- Forward part of the load deck of a 20 t battery cart; 30 a year.
- Datum: the deck's middle, x forward, y to the left.
- The rear deck plate meets it at x 220, over a 12 mm beam.
- Further cross beams stand under it at x 940 and 1,260. Lengthwise webs and ribs stand at y ±356, ±544, ±913 and ±1,287. All are welded to it.
- The rims' outer faces are at x 1,690 and y ±1,490. The deck must cover them and may stand out by up to 20 mm.
- Three lift-out panels, 214 by 686 and 12 thick, lie flush in it at x 385, 603 and 821. Ledges under them reach from y ±300 to ±350.
- Load: a bearer at least 1 m long with 98 kN, anywhere. A rubber mat lies on top.
- The shop cuts plate up to 2 by 4 m.

The plate has to spread a bearer's load on to the frame and leave a flush opening for three panels. The largest bay without steel under it is about 700 by 414 mm, ahead of the beam at x 1,260. A 1 m bearer therefore never stands on plate alone, and the plate only bridges between the frame lines. Mild steel S235, 12 mm thick, serves, and brings the deck level with the panels.

It is laser-cut in one piece, 1,480 by 3,000 mm, which fits the cutting limit. One opening of 654 by 690 mm takes all three panels with 2 mm round the set, and its corners have a 12 mm radius. The opening ends at x 930, just short of the beam, so the beam stands under plate over its full thickness.

The edges stand 10 mm proud of the rims, which leaves a corner for the weld. The plate has no screw holes, since the panels' ledges can take the threads.

The model, in FreeCAD:

```python
"""Front deck plate."""

import FreeCAD as App
import Part
from FreeCAD import Vector

LENGTH = 3400
WIDTH = 3000
PLATE = 12
SEAM_X = 220
CABINET_HATCH_X = 603
HATCH_PITCH = 218
CABINET_PANELS = 3
CABINET_HATCH = CABINET_PANELS * HATCH_PITCH
HATCH_W = 690
HATCH_R = 12


x0 = SEAM_X
x1 = LENGTH / 2
hatch_x = CABINET_HATCH_X
hatch_l = CABINET_HATCH

plate = Part.makeBox(x1 - x0, WIDTH, PLATE, Vector(x0, -WIDTH / 2, 0))

hatch = Part.makeBox(hatch_l, HATCH_W, PLATE, Vector(hatch_x - hatch_l / 2, -HATCH_W / 2, 0))
corners = [e for e in hatch.Edges if e.BoundBox.ZLength > PLATE / 2]
hatch = hatch.makeFillet(HATCH_R, corners)

result = plate.cut(hatch)
Part.show(result)
```
